We need the back half of an outdoor IP65 wall box for solar wiring, 30,000 a year; sizes are in mm from the centre of its front plane (X right, Y up, Z forward). Its lid presses a 5 sponge cord in a 5 deep groove on a 151.5×203.5 line, turns on 3 mm pins at X −86.5, Z 0 with 23.4 long knuckles at Y ±60, and is drawn shut by two 24.6 wide hooks, 50 N each, round edges of radius 1 at (81.5,±59,−4.5); a 4 padlock passes (87,0). Inside, a 130×180 gear plate, its corners cut away to a radius of 18 round the wall feet, has its back at Z −64, screws at (0,±80) and a 143.2 long row (at least Y −16 to 59, Z from −59) that mustn't slide; M5 wall feet fix at (±64,±91,−80), M12 connectors enter the bottom wall at X −58, −34.5, −11 and 12.5, Z −21 and −45, and M16 glands at X/Z 36/−21, 36/−50 and 57.5/−38.

Sealing decides the front edge. A tongue 2.5 mm wide and 2.6 high presses into the sponge, and with the flanges touching it still leaves 2.4 mm of the 5 mm cord, so the cord can't be crushed flat. Hinge lugs, hook beads and padlock eye all stand on the flange outside this tongue, where they make no leak.

I mould the box in UV-stabilised, flame-retardant ABS with 2.5 mm walls and 1° of draft. The bosses for the feet are blind: an 8 mm insert goes in from behind, and 2.5 mm of plastic closes the bore. Six more posts prop the plate between its two screws. Ribs about 144.5 mm apart, where the row meets them, stop it at both ends with some 1.3 mm of play.

The inner hinge-pin seats are formed by a window from the front and a slot from the back, which saves two side cores. The eleven entries lie across the pull, so they are drilled in a jig, 12.2 and 16.5 mm.

The part in CadQuery (millimetres):

```python
"""Base."""

from math import cos, radians, sin, tan
import cadquery as cq

WALL, DRAFT, RIB_DRAFT = 2.5, 1, 0.5
OPEN_W, OPEN_H, OPEN_R = 149, 201, 3.5  # the base's opening; every rim is an offset of it
BASE_DEPTH = 80
BACK_R = 5.5
RIM, LID_RIM, RIM_DEPTH, SKIRT = 10, 8, 6.5, 1.8  # the gaps for knuckles and latches go right through the skirt
LIP_W, LIP_H, TONGUE_H = 1.5, 1, 2.6
PIN = 3
PIN_L = 35
PIN_PRESS = 0.04
LUG_R = 3.5
HINGE_X, HINGE_Y, HINGE_GAP, HINGE_LUG, HINGE_WINDOW = -86.5, 60, 24, 11, 14.5
BRACE_T = 1.8
BASE_BRACES = (-16, 16)
EYE_X, EYE_R, EYE_HOLE, EYE_T = 87, 6.5, 4.5, 3
FOOT_X, FOOT_Y, FOOT_BOSS = 64, 91, 10.4
INSERT_D, INSERT_L = 6, 8  # threaded inserts for the wall feet
LATCH_Y = 59
BEAD, BEAD_R = (81.5, -4.5), 1  # the hook turns on this bead
PLATE_T = 3
PLATE_Z = -61
PLATE_SCREWS = [(0, 80), (0, -80)]
PILOT = 3.4
BOSS = 8.4
RAIL_H = 7.5
RAIL_L = 144
RAIL_Y = 21.5
POST_X, ROW_PROPS = 55, (RAIL_Y - 24, RAIL_Y + 24)
PLATE_POSTS = [(x, y) for x in (-POST_X, POST_X) for y in (-45, *ROW_PROPS)]
RIB_T = 1.8
STRINGS = 4
SCREW = 5
ENTRY_X, ENTRY_PITCH, FRONT_ROW, BACK_ROW = -58, 23.5, 21, 45
PLUS_ENTRIES = [(ENTRY_X + i * ENTRY_PITCH, FRONT_ROW) for i in range(STRINGS)]
MINUS_ENTRIES = [(x, BACK_ROW) for x, _ in PLUS_ENTRIES]
GLAND_ENTRIES = [(36, FRONT_ROW), (36, 50), (57.5, 38)]
PV_HOLE = 12.2
GLAND_HOLE = 16.5


def level(z):
    return cq.Workplane("XY", origin=(0, 0, z))


def rim(offset_by):
    return (
        cq.Sketch()
        .rect(OPEN_W + 2 * offset_by, OPEN_H + 2 * offset_by)
        .vertices()
        .fillet(OPEN_R + offset_by)
    )


def tub(offset_by, z0, z1, radius):
    """A drafted block with round corners, rounded again at its floor."""
    return (
        level(z0)
        .rect(OPEN_W + 2 * offset_by, OPEN_H + 2 * offset_by)
        .extrude(z1 - z0, taper=DRAFT)
        .edges("not(<Z or >Z)")
        .fillet(OPEN_R + offset_by)
        .faces("<Z")
        .edges()
        .fillet(radius)
    )


def padlock_eye():
    root = OPEN_W / 2 + LID_RIM - 1
    web = (
        level(0)
        .polyline([(root, -11), (EYE_X + 2, -EYE_R + 0.5), (EYE_X + 2, EYE_R - 0.5), (root, 11)])
        .close()
        .extrude(-EYE_T)
    )
    hole = level(0).center(EYE_X, 0).circle(EYE_HOLE / 2).extrude(-EYE_T)
    return level(0).center(EYE_X, 0).circle(EYE_R).extrude(-EYE_T).union(web).cut(hole)


FEET = [(x, y) for x in (-FOOT_X, FOOT_X) for y in (-FOOT_Y, FOOT_Y)]


def pin_slots(side, start, end):
    """Round-bottomed slots across both hinge pins, open to the front (1) or to the back (-1)."""
    return (
        cq.Workplane("XZ", origin=(0, -HINGE_Y - start, 0))
        .center(HINGE_X, side * LUG_R)
        .slot2D(2 * LUG_R + PIN - PIN_PRESS, PIN - PIN_PRESS, 90)
        .extrude(end - start)
        .mirror("XZ", union=True)
    )


def inner_pin_seats():
    """A window from the front and a slot from the back make a blind seat without a side core"""
    return pin_slots(1, -PIN_L / 2, -HINGE_WINDOW), pin_slots(-1, -HINGE_WINDOW, -HINGE_GAP / 2)


def row_ribs():
    """Ribs at both ends of the row; they lead it in, and leave it about 1.3 of play"""
    floor, top, end = WALL - BASE_DEPTH, PLATE_Z + RAIL_H + 10, RAIL_L / 2 + 0.1
    lead_in = (
        cq.Workplane("XZ")
        .polyline([(end, top - 6), (OPEN_W / 2 - 0.3, top), (end, top)])
        .close()
        .extrude(OPEN_H, both=True)
    )
    return (
        level(floor)
        .pushPoints([((end + OPEN_W / 2) / 2, y) for y in ROW_PROPS])
        .rect(OPEN_W / 2 - end, RIB_T)
        .extrude(top - floor, taper=RIB_DRAFT)
        .cut(lead_in)
        .mirror("YZ", union=True)
    )


drilled = True

floor, edge = WALL - BASE_DEPTH, OPEN_W / 2 + RIM
base = tub(WALL, 0, -BASE_DEPTH, BACK_R)

# flange with its skirt, cut back at the latches
spread = RIM_DEPTH * tan(radians(RIB_DRAFT))
notch_x0, notch_x1 = BEAD[0] + BEAD_R, edge + 1
notches = (
    level(-RIM_DEPTH)
    .pushPoints([((notch_x0 + notch_x1) / 2, y) for y in (LATCH_Y, -LATCH_Y)])
    .rect(notch_x1 - notch_x0 + 2 * spread, 27 + 2 * spread)
    .extrude(RIM_DEPTH, taper=RIB_DRAFT)
)
flange = level(0).placeSketch(rim(RIM)).extrude(-RIM_DEPTH, taper=RIB_DRAFT).cut(notches)
base = base.union(flange)

# the groove behind the skirt narrows toward the front, so its core and braces are drawn at its front end
groove_h = RIM_DEPTH - WALL
spread = groove_h * tan(radians(DRAFT))
core = level(-WALL).placeSketch(rim(WALL - 0.12 + spread)).extrude(-groove_h, taper=DRAFT)
braces = (
    level(-WALL)
    .pushPoints([(0, y + dy) for y in (HINGE_Y, -HINGE_Y) for dy in BASE_BRACES])
    .rect(2 * edge, BRACE_T + 2 * spread)
    .extrude(-groove_h, taper=DRAFT)
)
groove = (
    level(-RIM_DEPTH)
    .placeSketch(rim(RIM - SKIRT))
    .extrude(groove_h, taper=DRAFT)
    .cut(core)
    .cut(braces)
)
base = base.cut(groove)

# the beads that the latches hook behind
bead = (
    cq.Workplane("XZ")
    .center(BEAD[0], BEAD[1] / 2 - 0.5)
    .slot2D(-BEAD[1] - 1 + 2 * BEAD_R - 0.1, 2 * BEAD_R - 0.1, 90)
    .extrude(13.5, both=True)
)
for y in (LATCH_Y, -LATCH_Y):
    base = base.union(bead.translate((0, y, 0)))

# outer lip, open where the lid's lugs lie
lip = (
    level(0)
    .placeSketch(rim(RIM))
    .extrude(LIP_H)
    .cut(level(0).placeSketch(rim(RIM - LIP_W)).extrude(LIP_H))
    .cut(level(0).pushPoints([(-edge + 1, HINGE_Y), (-edge + 1, -HINGE_Y)]).rect(4, HINGE_GAP).extrude(LIP_H))
    .cut(level(0).pushPoints([(edge, LATCH_Y), (edge, -LATCH_Y)]).rect(6, 50).extrude(LIP_H))
    .cut(level(0).center(edge, 0).rect(6, 23).extrude(LIP_H))
)
base = base.union(lip)

# sealing tongue
base = base.union(level(0).placeSketch(rim(WALL)).extrude(TONGUE_H))
base = base.cut(tub(0, TONGUE_H, floor, BACK_R - WALL))
base = base.faces(">Z").edges().chamfer(0.5)

base = base.union(padlock_eye())

# hinge lugs, the gap for the knuckle, pin holes and their windows
for y in (HINGE_Y, -HINGE_Y):
    lugs = (
        cq.Workplane("XZ", origin=(HINGE_X, y, 0))
        .circle(LUG_R)
        .extrude(HINGE_GAP / 2 + HINGE_LUG, both=True)
    )
    web = (
        cq.Workplane("XY", origin=(0, y, 0))
        .polyline([(HINGE_X, -23), (1 - edge, -27), (1 - edge, 27), (HINGE_X, 23)])
        .close()
        .extrude(-LUG_R)
    )
    gap = cq.Workplane("XY", origin=(HINGE_X, y, 0)).box(2 * (LUG_R + 0.5), HINGE_GAP, 4 * RIM_DEPTH)
    base = base.union(lugs).union(web).cut(gap)
pins = (
    cq.Workplane("XZ", origin=(HINGE_X, -HINGE_Y, 0))
    .circle((PIN - PIN_PRESS) / 2)
    .extrude(PIN_L)
    .mirror("XZ", union=True)
)
base = base.cut(pins)
for slots in (pin_slots(1, HINGE_WINDOW, PIN_L / 2), *inner_pin_seats()):
    base = base.cut(slots)

# blind bosses of the wall feet
base = base.union(
    level(floor).pushPoints(FEET).circle(FOOT_BOSS / 2).extrude(PLATE_Z - floor, taper=RIB_DRAFT)
)
base = base.cut(level(-BASE_DEPTH).pushPoints(FEET).circle(INSERT_D / 2 - 0.02).extrude(INSERT_L))
base = base.cut(
    level(INSERT_L - BASE_DEPTH)
    .pushPoints(FEET)
    .circle(SCREW / 2 + 0.3)
    .extrude(PLATE_Z + BASE_DEPTH - INSERT_L - WALL, taper=RIB_DRAFT)
)

# bosses under the plate
base = base.union(
    level(floor)
    .pushPoints(PLATE_SCREWS + PLATE_POSTS)
    .circle(BOSS / 2)
    .extrude(PLATE_Z - PLATE_T - floor, taper=RIB_DRAFT)
)
base = base.cut(
    level(PLATE_Z - PLATE_T)
    .pushPoints(PLATE_SCREWS + PLATE_POSTS)
    .circle(PILOT / 2)
    .extrude(floor - PLATE_Z + PLATE_T, taper=RIB_DRAFT)
)
base = base.union(row_ribs())

if drilled:
    # the outside of the drafted bottom wall
    slope = radians(DRAFT)
    outside = cq.Plane(
        origin=(0, -OPEN_H / 2 - WALL, 0), xDir=(1, 0, 0), normal=(0, -cos(slope), -sin(slope))
    )
    for places, d in ((PLUS_ENTRIES + MINUS_ENTRIES, PV_HOLE), (GLAND_ENTRIES, GLAND_HOLE)):
        base = base.cut(
            cq.Workplane(outside)
            .workplane(offset=1)
            .pushPoints([(x, -depth / cos(slope)) for x, depth in places])
            .circle(d / 2)
            .extrude(-WALL - 2)
        )

result = base
```
